- Carries one motor of a quadcopter out from the hub.
- Datum: hub centre, distances along the arm. The root is clamped between plates 10 mm apart that reach to 88 mm, by M4 screws at 58 and 80 mm.
- The nose fits a notch 14.3 mm wide at 26 mm that opens to 16.7 mm at 34 mm. Nothing may reach further in.
- A deck post stands on top at 141 mm, held by an M3 screw from below.
- Motor axis at 323.5 mm: four M4 on a 30 mm circle, at 45° to the arm. A 5.7 mm screw head on the axis dips 1.5 mm below the top face, and its 9 mm washer sits 0.2 mm above that face; both turn with the shaft.
- Wires run along the top, where a plug and a 12 mm wide duct are taped on. A cable tie holds the wires at 110 mm and passes round the underside, which is otherwise free but for screw heads.
- Thrust 75 N upward, torque 2 N m.
- Outdoors. 4,000 a year; mass matters.

Bending sets this part: 75 N acts 243.5 mm beyond the outer screw. 7075-T6 plate gives stiffness and a yield of 503 MPa at far less than the price of carbon plate. Solid, the arm would weigh about 190 g, so it is milled out from below to about 120 g. The top keeps a closed 1.2 mm skin for the tape.

Near the root, where the moment is highest, the pockets are narrow slots. From 147 mm outward they become triangles between slanted 1.5 mm ribs, which keep the arm stiff in twist. The side walls there are 2.5 mm. The worst section, at 160 mm, sees a nominal 90 MPa.

The arm is 20 mm wide and flares to 33 mm under the motor. A cross-shaped pocket there leaves full thickness at the four screws, so their heads bear on solid metal. An 11 mm hole clears the shaft's screw and its washer. Pocket corners of 3.2 mm suit a 6 mm cutter.

The part in build123d (millimetres):

```python
"""Arm."""

import math
from build123d import *

M3_CLEAR = 3.2
M4_CLEAR = 4.2
ARM_T = 10
DIAGONAL = 647
MOTOR_R = DIAGONAL / 2
ARM_W, PAD_W, ARM_TIP = 20, 33, 356
PAD_FLARE, PAD_START, PAD_END = 294, 311, 336
ROOT_NOSE, ROOT_W, ROOT_TAPER = 26, 14, 46
ARM_BOLTS = (58, 80)
POST_R = 141
MOTOR_PCD, SHAFT_RELIEF = 30, 11  # standard motor face, four M4
ARM_SKIN, ARM_WALL, ARM_RIB, POCKET_CORNER = 1.2, 2.5, 1.5, 3.2  # pockets in the underside
TRUSS_START, TRUSS_PITCH, TRUSS_BAYS = 160, 20.5, 7
ARM_SLOTS, PAD_SLOT = [(40, 23, 9), (113, 44, 7)], (53, 29, 13)  # middle, length, width; length, breadth, width


def rounded(points):
    """A polygon with rounded corners; a third number at a point is the radius there."""
    face = Face(Wire.make_polygon([p[:2] for p in points]))
    for x, y, r in (p for p in points if len(p) > 2 and p[2]):
        face = face.fillet_2d(r, [min(face.vertices(), key=lambda v: math.hypot(v.X - x, v.Y - y))])
    return face if face.normal_at().Z > 0 else -face


def flip(points, x=1, y=1):
    return [(p[0] * x, p[1] * y, *p[2:]) for p in points]


def diagonals(radius):
    return PolarLocations(radius, 4, start_angle=45)


def root_outline(play=0):
    return [(ROOT_NOSE - play, ROOT_W / 2 + play, 4), (ROOT_TAPER, ARM_W / 2 + play, 0 if play else 20)]


def arm_pockets():
    """Slots where the arm bends most, then triangles between slanted ribs, which keep it stiff in twist."""
    half = ARM_W / 2 - ARM_WALL
    slant = math.atan2(2 * half, TRUSS_PITCH)
    base, tip = TRUSS_PITCH - ARM_RIB / 2 / math.sin(slant), half - ARM_RIB / 2 / math.cos(slant)
    triangle = [(-base, -half, POCKET_CORNER), (base, -half, POCKET_CORNER), (0, tip, POCKET_CORNER)]
    with BuildSketch(mode=Mode.PRIVATE) as pockets:
        for r, length, width in ARM_SLOTS:
            with Locations((r, 0)):
                SlotOverall(length, width)
        for k in range(TRUSS_BAYS):
            with Locations((TRUSS_START + k * TRUSS_PITCH, 0)):
                add(rounded(flip(triangle, y=(-1) ** k)))
        with Locations((MOTOR_R, 0)):
            SlotOverall(PAD_SLOT[0], PAD_SLOT[2])
            SlotOverall(PAD_SLOT[1], PAD_SLOT[2], rotation=90)
    return pockets.sketch


side = root_outline() + [(PAD_FLARE, ARM_W / 2, 40), (PAD_START, PAD_W / 2, 15), (PAD_END, PAD_W / 2, 22)]
with BuildPart() as arm:
    with BuildSketch():
        add(rounded(side + [(ARM_TIP + 1, 0, 2)] + flip(side, y=-1)[::-1]))
    extrude(amount=ARM_T)
    extrude(arm_pockets(), amount=ARM_T - ARM_SKIN, mode=Mode.SUBTRACT)
    with Locations((POST_R, 0)):
        Hole(M3_CLEAR / 2)
    with Locations(*[(r, 0) for r in ARM_BOLTS]):
        Hole(M4_CLEAR / 2)
    with Locations((MOTOR_R, 0)):
        Hole(SHAFT_RELIEF / 2)
        with diagonals(MOTOR_PCD / 2):
            Hole(M4_CLEAR / 2)

result = arm.part
```
